- Base of a two-part outlet that leads an encoder cable out of a motor's rear cover and holds it. A separate cap closes it.
- Datum: the cover's flat, midway between two M3 threads at ±9.3 mm across; x runs forward.
- Cover: the flat is 26 mm wide, from x = -16.5 to 18; its opening is 13 x 8 mm, centred.
- Gasket: 23.8 x 12.8 x 1 mm, centred at x = 2.4, to be squeezed to 0.8 mm.
- Cable: 6.5 mm, leaves forward, rising at 22°; its axis is 8.9 mm above the flat at x = 13.2. It must stand a 50 N pull.
- The cable's plug, 9.4 x 4.6 mm, comes through first.
- Outlet and cap together may stand 16 mm above the flat.
- 20,000 a year.

The cable must be gripped after its plug has gone through, so the outlet is split along the cable's axis. This base holds the lower half. Its seam runs level, 5.8 mm above the flat, then climbs at 22° with the cable. It is moulded in PA6 with 30 % glass, stiff enough to keep its grip.

The half-round channel has a 5.9 mm bore for the 6.5 mm cable, so cap and base squeeze the jacket by about a tenth. A 14 x 8 mm hole in the floor passes the plug.

Rails 0.8 mm high run round the foot. They form the gasket's recess and set its squeeze, and the screws clamp through solid plastic instead of rubber. The floor is 1.8 mm thick; sides and back thin with their draft from 1.8 mm there to about 1.6 mm at the seam; the sloping front thickens from 2 mm at the seam to 4.5 mm at the floor. There is solid plastic under the cable and round the two 3.4 mm screw holes, though only 1 mm of it on their outer side. The foot is 28.2 x 24 mm and stays on the flat.

The model, in OpenSCAD:

```openscad
// Encoder outlet. z = 0 is the underside of its floor, 0.8 above the cover's flat; the rails reach down to the flat.

$fn = 96;
eps = 0.01;

DRAFT = 1;  // degrees, on the outside and in the room inside
M3_CLEAR = 3.4;
LEAD_IN = 0.5;
CABLE_SLOT_L = 13;  // passes the lead plug
CABLE_SLOT_W = 8;
GASKET_SET = 0.8;
SIGNAL_RAIL_Y = 6.8;
OUTLET_WALL = 1.8;
SIGNAL_SCREW_Y = 9.3;
SIGNAL_TOP = 16.5;
SIGNAL_BOTTOM = -11.7;
SIGNAL_W = 24;
SIGNAL_H = 10.3;
SEAM_H = 5;
SEAM_KNEE = 5.5;
SIGNAL_SLANT = 22;
SIGNAL_GRIP = 5.9;
SADDLE_FROM = 8.3;

// Corners above the x axis, from +x to -x, and their mirror images.
function both_sides(corners) = concat(
    corners,
    [for (i = [len(corners) - 1 : -1 : 0]) [corners[i].x, -corners[i].y, corners[i].z]]
);

// Points round right-angled corners [x, y, radius], counterclockwise, with the sides moved out by grow.
// Rounded corners keep their centres; sharp ones stay where they are.
function outline(corners, grow = 0) = [
    for (i = [0 : len(corners) - 1])
        let (
            n = len(corners),
            xy = function(c) [c.x, c.y],
            p = xy(corners[i]),
            r = corners[i].z,
            before = p - xy(corners[(i + n - 1) % n]),
            after = xy(corners[(i + 1) % n]) - p,
            u = before / norm(before),
            v = after / norm(after),
            turn = sign(u.x * v.y - u.y * v.x),
            centre = p + r * (v - u)
        )
        each r == 0
            ? [p]
            : [for (k = [0 : $fn / 4])
                let (a = 360 * k / $fn)
                centre + (r + turn * grow) * (u * sin(a) - v * cos(a))]
];

// The outline drawn up by height; its sides lean inward by angle, or outward if that is negative.
module drafted(corners, height, angle) {
    low = outline(corners);
    high = outline(corners, -height * tan(angle));
    n = len(low);
    polyhedron(
        points = concat([for (p = low) [p.x, p.y, 0]], [for (p = high) [p.x, p.y, height]]),
        faces = concat(
            [[for (i = [0 : n - 1]) i]],
            [[for (i = [2 * n - 1 : -1 : n]) i]],
            [for (i = [0 : n - 1]) [i, i + n, (i + 1) % n + n]],
            [for (i = [0 : n - 1]) [i, (i + 1) % n + n, (i + 1) % n]]
        )
    );
}

// The strips round the gasket's bed on which an outlet seats, so that its screws clamp through solid plastic
module rails(corners, bed) {
    translate([0, 0, -GASKET_SET])
        linear_extrude(GASKET_SET + eps)
            difference() {
                polygon(outline(corners));
                polygon(outline(bed));
            }
}

// [x, z] on the slanted part of the encoder outlet's seam, which is the cable's axis.
function seam_point(along) =
    [SEAM_KNEE + along * cos(SIGNAL_SLANT), SEAM_H + along * sin(SIGNAL_SLANT)];

SEAM_L = (SIGNAL_TOP - SEAM_KNEE) * cos(SIGNAL_SLANT) - SEAM_H * sin(SIGNAL_SLANT);

// Side view of all that lies below the seam and behind the cable's mouth.
module below_seam(reach = SIGNAL_W) {
    rotate([90, 0, 0])
        linear_extrude(2 * reach, center = true)
            polygon([
                [-reach, -1],
                [SIGNAL_TOP + tan(SIGNAL_SLANT), -1],
                seam_point(SEAM_L),
                seam_point(0),
                [-reach, SEAM_H]
            ]);
}

signal_corners = both_sides([[SIGNAL_TOP, SIGNAL_W / 2, 0], [SIGNAL_BOTTOM, SIGNAL_W / 2, 1]]);

// The recess in the outlet's foot that locates the gasket
signal_bed = both_sides([
    for (x = [SIGNAL_TOP - OUTLET_WALL, SIGNAL_BOTTOM + OUTLET_WALL]) [x, SIGNAL_RAIL_Y, 1.5]
]);

// The outlet before it is hollowed.
module signal_block() {
    difference() {
        intersection() {
            drafted(
                both_sides([[SIGNAL_TOP + 2, SIGNAL_W / 2, 1], [SIGNAL_BOTTOM, SIGNAL_W / 2, 1]]),
                SIGNAL_H, DRAFT
            );
            below_seam();
        }
        // chamfers on the upright edges of the mouth's face
        for (side = [0, 1])
            mirror([0, side, 0])
                translate([SIGNAL_TOP, SIGNAL_W / 2, 0])
                    rotate([0, -SIGNAL_SLANT, 0])
                        rotate([atan(tan(DRAFT) * cos(SIGNAL_SLANT)), 0, 0])
                            rotate([0, 0, 45])
                                translate([0, 0, SIGNAL_H / 2])
                                    cube([LEAD_IN * sqrt(2), LEAD_IN * sqrt(2), 2 * SIGNAL_H], center = true);
    }
}

// Corners of the room inside, round the screws' pillars, up to x = far
function signal_room(far, clear) =
    let (side = SIGNAL_W / 2 - OUTLET_WALL, pillar = SIGNAL_SCREW_Y - clear)
    [
        [far, side, 0.8],
        [clear, side, 0.8],
        [clear, pillar, clear - 0.7],
        [-clear, pillar, clear - 0.7],
        [-clear, side, 0.8],
        [SIGNAL_BOTTOM + OUTLET_WALL, side, 0.8]
    ];

far = seam_point(SEAM_L)[0] - OUTLET_WALL - 0.2;
saddle = SIGNAL_GRIP / 2 + OUTLET_WALL;
room = both_sides(concat(
    [[SADDLE_FROM, saddle, 0.8], [far, saddle, 0.8]],
    signal_room(far, 3.2)
));

difference() {
    union() {
        signal_block();
        rails(signal_corners, signal_bed);
    }

    translate([0, 0, OUTLET_WALL])
        drafted(room, SIGNAL_H, -DRAFT);

    // a tenth under the cable, which it clamps
    translate([SEAM_KNEE, 0, SEAM_H])
        rotate([0, 90 - SIGNAL_SLANT, 0])
            translate([0, 0, 1.5])
                cylinder(h = SEAM_L - 1.5 + 1, d = SIGNAL_GRIP);

    translate([0.5, 0, -eps])
        linear_extrude(OUTLET_WALL + 2 * eps)
            offset(r = 2)
                square([CABLE_SLOT_L + 1 - 4, CABLE_SLOT_W - 4], center = true);

    for (y = [SIGNAL_SCREW_Y, -SIGNAL_SCREW_Y])
        translate([0, y, -GASKET_SET - 1])
            cylinder(h = SIGNAL_H + 2, d = M3_CLEAR);
}
```
